A solvent cap is screwed to its GL45 bottle (DIN 168-1, pitch 4 mm) by a ring that turns freely while the cap's soft PTFE core stands still. Measured from the core's underside, the core has a 42 mm flange up to 6.5 mm, a 34 mm body above it and a rounded 35 mm retaining bead, 2.4 mm wide, starting at 10.3 mm; the glass rim lies 0.5 mm below the underside, and tube fittings that fingers must reach hang 17 mm below. The ring takes 3 N m from a gloved hand and solvent splashes, carries a curved label of 24.2 mm inside radius, 18.2 mm wide, 20.6 mm high and 0.8 mm thick with a 0.5 mm pip 4 mm above its foot, and is needed 5,000 times a year.

Thread load and splashes call for a stiff, resistant plastic: PPS-GF40, injection moulded on an unscrewing core.

The opening is 34.3 mm, loose on the 34 mm body but small enough for the 35 mm bead to snap through and stay. The shoulder-to-top length of 3.7 mm leaves about 0.3 mm of play between flange and rounded bead. The skirt ends 17.5 mm below the core's underside, so the fittings' ends lie at its mouth.

At 3 N m the hand applies 110 N at the 27.3 mm outer radius. Six recesses leave ribs to push on, and thin much of the wall to about 2 mm where solid plastic would be about 4.5 mm. They open toward the top, so they release with the mould. Two ribs are grooved for the label's edges, and a 2.8 mm dimple takes its pip. The dimple is nearly 0.6 mm deep across the mould's draw, and PPS-GF40 is too stiff to be stripped off it, so the mould needs a side pin there that withdraws before it opens.

CAD program (build123d, mm):

```python
"""Collar; z = 0 is its foot, 17.5 mm below the core's underside, and +Z points up."""

from math import radians, tan
from build123d import *

DRAFT = tan(radians(1))
BORE_DRAFT = tan(radians(0.6))
COLLAR_R, COLLAR_TOP_R, COLLAR_H, FOOT = 27.3, 26.7, 27.8, 0.6
RIB_EDGE_Z, RIB_FLAT_R = 26.9, 23
GL45_D = 45.4
GL45_Z = 4
LEAD_IN_R = 25
SHOULDER_Z, OPENING_R = 24.1, 17.15
GRIPS, GRIP_ANGLE = 6, 38  # evenly spaced
GRIP_R, GRIP_Z, SHORT_GRIP_Z, GRIP_RAMP = 24.7, 6, 20, 5
GRIP_EDGE_Z, DISH_R, BLEND = 26.6, 18.5, 0.8
LABEL_R = 24.2
LABEL_T = 0.8
LABEL_PLAY = 0.2
POCKET_ANGLE = 46
PIP_H = 0.5
PIP_Z = 4
DIMPLE_D = 2.8
BEAD_H = 0.5


def turned(*outline, arc=360):
    """A solid of revolution about Z from corners (r, z) or (r, z, fillet); part of a turn is centred on +X."""
    with BuildPart() as solid:
        with BuildSketch(Plane.XZ.rotated((0, 0, -arc / 2))) as section:
            Polygon(*[corner[:2] for corner in outline], align=None)
            for r, z, radius in (corner for corner in outline if len(corner) == 3):
                fillet(section.vertices().sort_by_distance((r, z))[0], radius)
        revolve(axis=Axis.Z, revolution_arc=arc)
    return solid.part


def grip_recess(outline, z_shut, z_open, blend=0):
    """One recess between two grip ribs, on +X; its flanks part toward the open end, for draft."""
    reach = 2 * COLLAR_R
    corner = Edge.make_circle(outline[-1][0], Plane.XY.offset(outline[-1][1]))  # where floor and ramp meet
    with BuildPart() as recess:
        for z, back in ((z_shut, 0), (z_open, 2 * DRAFT * abs(z_open - z_shut))):
            with BuildSketch(Plane.XY.offset(z)):
                half = (reach + back) * tan(radians(GRIP_ANGLE / 2))
                Polygon((-back, 0), (reach, -half), (reach, half), align=None)
        loft()
        add(turned(*outline, arc=180), mode=Mode.INTERSECT)
        if blend:
            fillet(recess.edges().filter_by(lambda e: e.distance_to(corner) < 0.01), blend)
    return recess.part


floor_top_r = GRIP_R - BORE_DRAFT * (GRIP_EDGE_Z - GRIP_Z)
with BuildPart() as collar:
    add(turned((GL45_D / 2, GL45_Z), (LEAD_IN_R, 0), (COLLAR_R - FOOT, 0), (COLLAR_R, FOOT),
               (COLLAR_TOP_R, RIB_EDGE_Z), (RIB_FLAT_R, COLLAR_H), (OPENING_R, COLLAR_H),
               (OPENING_R + 0.05, SHOULDER_Z + 1), (OPENING_R + BEAD_H, SHOULDER_Z), (GL45_D / 2, SHOULDER_Z, BLEND)))
    # Grip recesses run up the wall and over the top; the one beside the label is short
    for i, z in enumerate([GRIP_Z] * (GRIPS - 1) + [SHORT_GRIP_Z]):
        outline = [(COLLAR_R + 1, z - GRIP_RAMP), (COLLAR_R + 1, COLLAR_H), (DISH_R, COLLAR_H),
                   (floor_top_r, GRIP_EDGE_Z, BLEND / 2), (GRIP_R - BORE_DRAFT * (z - GRIP_Z), z)]
        recess = grip_recess(outline, 0, COLLAR_H, BLEND if i else 0)
        add(recess, rotation=(0, 0, i * 360 / GRIPS), mode=Mode.SUBTRACT)
    fillet(collar.edges().filter_by(lambda e: abs(e.bounding_box().max.Z - RIB_EDGE_Z) < 0.001), BLEND)
    # Grooves for the label's edges, and the dimple for its pip
    rise = COLLAR_H - GRIP_Z
    groove_r = LABEL_R + LABEL_T + LABEL_PLAY
    add(turned((LABEL_R, GRIP_Z), (groove_r, GRIP_Z), (groove_r + BORE_DRAFT * rise, COLLAR_H),
               (LABEL_R - BORE_DRAFT * rise, COLLAR_H), arc=POCKET_ANGLE), mode=Mode.SUBTRACT)
    with BuildSketch(Plane.YZ.offset(LABEL_R - PIP_H - 0.1)):
        with Locations((0, GRIP_Z + PIP_Z)):
            Circle(DIMPLE_D / 2)
    extrude(amount=1, mode=Mode.SUBTRACT)

result = collar.part
```
